- Twelve a year: the bottom plate of a welded foot that anchors a sloping strut.
- Datum: plate centre, on top of the floor plate beneath; x toward the strut.
- The floor plate has M20 threads at x ±55, ±165 and ±275, y ±200. Anchor heads limit the length: they begin at x ±327. The floor plate is 600 mm wide.
- The foot's two side walls stand at y ±150 to ±170, from x −300 to x 311.
- The strut's pin is at x 330, 260 mm up. It pulls or pushes with 120 kN, about 23° above the horizontal at the flattest.
- After alignment on site the foot must be fixed in place by two 20 mm dowels, at (−220, −200) and (220, 200).
- Indoors, painted.

The strut's pull tries to tip the foot forward. About the front edge the moment is 110 kN × 0.26 m − 47 kN × 0.01 m = 28 kN·m. Shared by lever over six rows of screws, the rearmost pair takes about 10 kN each, a light load for M20.

I use 30 mm S355, plasma-cut and drilled. The plate is 640 × 450 mm. That length carries the side walls with room for a weld at each end, and still passes between the anchor heads. The width leaves 25 mm from the screw rows to the edge.

Screw holes are 22 mm, which gives 1 mm of adjustment all round. The dowel holes leave the shop as 12 mm pilots and are reamed with the floor plate once the foot is aligned. They finish at 20.03 mm, a sliding fit. A further 22 mm hole sits in the centre. Corners are rounded to 3 mm, and only the upper edges are broken.

The part in OpenSCAD (millimetres):

```openscad
// Shoe base.

$fn = 96;

EDGE_BREAK = 0.4;
PLATE_CORNER_R = 3;  // of floor plates and bases
BASE_T = 30;
FOOT_DOWEL_D = 20;
SHOE_BASE = [640, 450];
SHOE_SCREWS = [for (x = [-275, -165, -55, 55, 165, 275], y = [-200, 200]) [x, y]];
SHOE_DOWELS = [[-220, -200], [220, 200]];
FOOT_SCREW_HOLE_D = 22;
FOOT_DOWEL_PLAY = 0.03;
eps = 0.01;

// A plate that lies on a floor or floor plate: it has round corners and broken upper edges, and keeps its lower edges square.
module lying_plate(length, width, thickness) {
    r = PLATE_CORNER_R;
    hull()
        for (x = [-1, 1], y = [-1, 1])
            translate([x * (length / 2 - r), y * (width / 2 - r), 0]) {
                cylinder(r = r, h = thickness - EDGE_BREAK);
                translate([0, 0, thickness - EDGE_BREAK])
                    cylinder(r1 = r, r2 = r - EDGE_BREAK, h = EDGE_BREAK);
            }
}

module through_holes(spots, d, thickness) {
    for (spot = spots)
        translate([spot[0], spot[1], -eps])
            cylinder(d = d, h = thickness + 2 * eps);
}

module base_holes(spots) {
    through_holes(spots, FOOT_SCREW_HOLE_D, BASE_T);
}

// Drilled and reamed through base and floor plate together, on site, once the foot is aligned; tight in the floor plate.
module foot_dowels(spots, thickness, play) {
    through_holes(spots, FOOT_DOWEL_D + play, thickness);
}

difference() {
    lying_plate(SHOE_BASE[0], SHOE_BASE[1], BASE_T);
    base_holes(concat(SHOE_SCREWS, [[0, 0]]));
    foot_dowels(SHOE_DOWELS, BASE_T, FOOT_DOWEL_PLAY);
}
```
